Our transformer's outer primary winding must stop short of the bobbin's flanges, and something has to fill the space at each end. The flanges are 81.5 mm apart. The winding has five layers of wire, 1.42 mm over its enamel, and needs 64.0 mm of that width.

Datum is the bobbin's axis, y to the rear. The winding beneath measures 79.2 × 106.0 mm, centred at y = 1.3 mm. A 0.8 mm insulating barrier goes on top at 94.0 × 123.4 mm, centred at y = 2.6 mm, and runs from flange to flange. Outside it, the secondary starts 3 mm from the barrier's edge. Creepage from primary to secondary must be at least 8.2 mm.

Five sleeved leads rise through the upper end at y = 62.4 mm, x = −3.75 to 26.25 mm in 7.5 mm steps; allow each 2.9 mm. The coil is varnished and baked, and runs at up to 130 °C. Two per coil makes 10,000 a year.

Creepage decides the width. The path runs along this band, over the barrier's 0.8 mm edge and along the secondary's 3 mm, so the band must be at least 8.2 − 0.8 − 3 = 4.4 mm wide. The wire leaves (81.5 − 64.0) / 2 = 8.75 mm at each end. I take 7.5 mm, which gives the turns 11.3 mm of creepage and still leaves the winding 66.5 mm.

The band is adhesive polyester fleece tape, wound up level with each layer of wire. End turns then have a shoulder beside them at every layer and cannot slip toward the flange.

It builds 7.4 mm at the front and sides, and 10 mm at the rear, where the coil is fuller. That brings it flush under the barrier, which would otherwise sag at its edges.

Five 2.9 mm passages let the leads rise through the rear, where insulation rests on their sleeves. Both ends are drawn alike, though only the upper passes leads.

The part in CadQuery (millimetres):

```python
"""Primary margin."""

from itertools import accumulate, pairwise
import cadquery as cq

TUBE_W = 63.4
TUBE_L = 87.6
TUBE_R = 2.5
PITCH = 7.5
BUILDS = {"Inner primary": 7.9, "Outer primary": 7.4, "Barrier": 0.8, "Inner secondary": 3.8,
          "Interlayer": 0.4, "Outer secondary": 3.8, "Outer wrap": 0.4}
LEAD_OUTS = {"Inner primary": 2.6, "Outer primary": 2.6}  # more at the rear head, where sleeved taps cross the turns
MARGINS = {"Outer primary": 7.5, "Inner secondary": 3, "Outer secondary": 3}
FACES = dict(zip(BUILDS, pairwise(accumulate(BUILDS.values(), initial=0))))
BULGES = dict(zip(BUILDS, pairwise(accumulate((LEAD_OUTS.get(name, 0) for name in BUILDS), initial=0))))
TAPS = {"Inner primary": {1: ("P0", 0), 2: ("P22", 15), 3: ("P45", 31), 4: ("P230", 156)},
        "Outer primary": {4: ("P230", 0), 5: ("P400", 116), 6: ("P460", 157), 7: ("P500", 184), 8: ("P550", 217)},
        "Inner secondary": {9: ("A0", 0), 10: ("A115", 80)},
        "Outer secondary": {11: ("B0", 0), 12: ("B115", 80)}}
LEAD_INSET, LEAD_WAY = 1.9, 2.9
PRIMARY_POLES = 8
SECONDARY_POLES = 4


def coil_band(name, height):
    inner, outer = (
        cq.Workplane("XY")
        .center(0, bulge / 2)
        .rect(TUBE_W + 2 * build, TUBE_L + 2 * build + bulge)
        .extrude(height)
        .edges("|Z")
        .fillet(TUBE_R + build)
        for build, bulge in zip(FACES[name], BULGES[name])
    )
    return outer.cut(inner)


def lead_start(winding, n):
    """Where the lead to pole n leaves the winding's end."""
    x, side = POLES[n - 1]
    return x, side * (TUBE_L / 2 + FACES[winding][1] - LEAD_INSET) + (BULGES[winding][1] if side > 0 else 0)


POLES = [((k - (PRIMARY_POLES - 1) / 2) * PITCH, side)
         for side, count in ((1, PRIMARY_POLES), (-1, SECONDARY_POLES)) for k in range(count)]
winding = "Outer primary"

band = coil_band(winding, MARGINS[winding])
lead_ways = (
    cq.Workplane("XY")
    .pushPoints([lead_start(winding, n) for n in TAPS[winding]])
    .circle(LEAD_WAY / 2)
    .extrude(MARGINS[winding])
)

result = band.cut(lead_ways)
```
